- A sprung arm senses film tension in a wrapping machine. This piece, on top of the arm's shaft, links it to a spring, two stops and a sensor.
- Datum: the shaft's axis, seen from above. From rest the shaft turns 35 degrees anticlockwise.
- Shaft: 12 mm, cross-drilled for a 4 mm spring pin along y.
- Spring: hooked on a 10 mm shoulder screw with M8 thread, at 50 mm radius and −40 degrees at rest. It pulls toward (31, −147) with up to 320 N.
- Stop pins, 8 mm across: (17.3, −35.4) at rest, (51.2, 11.6) at full swing.
- Inductive analogue sensor, 12 mm across, facing up at (22.9, 7.2), 1.5 mm below this piece. Its signal must change steadily over the swing.
- Torque: 16 N m.
- 300 a year, under a cover.

One flat steel plate can be lever, stop and sensor target together. Steel also gives an inductive sensor its strongest signal. I cut it by laser from S235 and zinc plate it, since paint would wear at the stops.

The thickness is 10 mm because the 4 mm pin runs through the plate's edge; that leaves 3 mm above and below. At 16 N m the pin carries 16 / 0.012 = 1.3 kN at each side of the shaft.

The lever is 24 wide with parallel flanks. One flank meets the first pin at rest, the other meets the second after 35 degrees.

Beside the lever the edge runs straight out from the shaft. At rest it lies just short of the sensor's face, and at full swing it has passed right over it, so the face is covered bit by bit.

Bore, pin hole and M8 thread are machined after cutting.

CAD program (build123d, mm):

```python
"""Dancer cam."""

import math
from build123d import *

THICK = 10
SHOULDER = {6: (10, 4.5, 5, 9.5), 8: (13, 5.5, 6, 11), 10: (16, 7, 8, 13), 12: (18, 9, 10, 16)}  # ISO 7379 shoulder screws: head across and high, thread and its length
UP = (0, 0, 1)
LEFT = (0, -1, 0)
CROSS_PIN = 4
CAM_ANGLE = -40
CAM_ARM = 50
CAM_HALF = 12


def polar(centre, radius, degrees):
    return centre[0] + radius * math.cos(math.radians(degrees)), centre[1] + radius * math.sin(math.radians(degrees))


def place(point, way=UP, x=None):
    """A frame at the point, with z along the way."""
    return Plane(origin=point, x_dir=x, z_dir=way).location


FROM_0 = (Align.CENTER, Align.CENTER, Align.MIN)


def contour(corners, close=True):
    """Lines through the corners (x, y), rounded where one has a radius as its third number."""
    edges, ends = [], []
    for k, corner in enumerate(corners):
        p = Vector(corner[:2])
        if len(corner) < 3 or not corner[2]:
            ends.append((p, None, p))
            continue
        a, b = ((Vector(corners[j % len(corners)][:2]) - p).normalized() for j in (k - 1, k + 1))
        half = math.radians(a.get_angle(b)) / 2
        reach = corner[2] / math.tan(half)
        ends.append((p + a * reach, p + (a + b).normalized() * (corner[2] / math.sin(half) - corner[2]), p + b * reach))
    for k, (start, middle, end) in enumerate(ends):
        if middle is not None:
            edges.append(Edge.make_three_point_arc(start, middle, end))
        following = ends[(k + 1) % len(ends)][0]
        if (close or k < len(ends) - 1) and (following - end).length > 1e-6:
            edges.append(Edge.make_line(end, following))
    return Wire(edges)


def outline(corners):
    face = Face(contour(corners))
    return face if face.normal_at().Z > 0 else -face


def plate(corners, thickness, holes=(), windows=()):
    """A flat cut piece; holes are (x, y, diameter)."""
    with BuildPart() as piece:
        with BuildSketch():
            add(outline(corners))
            for x, y, d in holes:
                with Locations((x, y)):
                    Circle(d / 2, mode=Mode.SUBTRACT)
            for window in windows:
                add(outline(window) if isinstance(window, list) else window, mode=Mode.SUBTRACT)
        extrude(amount=thickness)
    return piece.part


def pegs(d, length, way, *points, mode=Mode.ADD):
    with Locations(*[place(p, way) for p in points]):
        Cylinder(d / 2, length, align=FROM_0, mode=mode)


def holes(d, depth, way, *points):
    pegs(d, depth, way, *points, mode=Mode.SUBTRACT)


flank = lambda reach, s: polar(polar((0, 0), reach, CAM_ANGLE), CAM_HALF, CAM_ANGLE + s * 90)
corners = [(-13, 15, 4), (-13, -15, 8), (4, -15, 3), (*flank(24, -1), 3), (*flank(CAM_ARM + 10, -1), 8), (*flank(CAM_ARM + 10, 1), 8), (*flank(34, 1), 2), (32, 0, 2), (13, 0, 3), (9, 15, 3)]  # the vane covers the sensor bit by bit
with BuildPart() as cam:
    add(plate(corners, THICK, [(0, 0, 12), (*polar((0, 0), CAM_ARM, CAM_ANGLE), SHOULDER[10][2])]))
    holes(CROSS_PIN, 30, LEFT, (0, 15, THICK / 2))

result = cam.part
```
